Datum: the post's axis, at the top of its collar; y toward the console's raised rear edge, z up.

- Joins a machine's control console to a fixed post. The console swivels, locks at any angle and lifts off.
- Post: steel tube 44.45 mm in diameter, with its top at z 105. In the top 12 mm, all beyond y 7.5 is cut away, so that a screw end there can limit the swing to about 58 degrees each way.
- Collar: 50.8 mm in diameter, carries the weight at z 0.
- Console: a steel flange 130 mm across, with a 45 mm hole. Its underside meets the axis at z 132 and is tilted 40 degrees.
- Cables come up through the post.
- Load: 150 N on a handle 250 mm from the axis.
- 150 a year.

A length of thick tube makes the whole joint. I take S235 tube of 57.15 x 5.9 mm. Its 45.35 mm bore slips over the post with 0.9 mm of play, and its end rests on the collar. The wall gives M6 screws nearly six threads without welded nuts.

Two clamping screws lock the swivel. One is at the rear, at z 48, the other on the left, at z 14. Being at right angles, they take up the play both ways, so the console doesn't rock when somebody leans on a handle.

A third M6 thread, at z 99 in the rear, takes the short stop screw that runs in the post's cut-away. The cut-away is open at the top, so the console lifts off as soon as the clamps are loose.

The top is mitred at 40 degrees on the saw and welded to the flange. The short side is still 108 mm high, 3 mm above the post, and the bore stays open for the cables.

The part in CadQuery (millimetres):

```python
"""Console socket."""

import cadquery as cq

COLUMN_TOP = 905
SOCKET_D, SOCKET_WALL, SOCKET_Z = 57.15, 5.9, 800
NOTCH_H = 12
CONSOLE_Z = 932
CONSOLE_TILT = 40
KNOB_Z = 848
SWIVEL_SCREWS = [((0, 1, 0), KNOB_Z), ((-1, 0, 0), 814)]  # the side that each comes from, and its height
BACK = (0, 1, 0)


def round_tube(d, wall, length):
    return cq.Workplane("XY").circle(d / 2).circle(d / 2 - wall).extrude(length)


high = CONSOLE_Z - SOCKET_Z
above_console = (
    cq.Workplane("XY", origin=(0, 0, high))
    .transformed(rotate=(CONSOLE_TILT, 0, 0))
    .rect(3 * SOCKET_D, 3 * SOCKET_D)
    .extrude(2 * SOCKET_D)
)
socket = round_tube(SOCKET_D, SOCKET_WALL, high + SOCKET_D).cut(above_console)

for way, z in SWIVEL_SCREWS + [(BACK, COLUMN_TOP - NOTCH_H / 2)]:
    plane = cq.Plane(origin=(0, 0, z - SOCKET_Z), xDir=(0, 0, 1), normal=way)
    socket = socket.cut(cq.Workplane(plane).circle(6 / 2).extrude(SOCKET_D))

result = socket
```
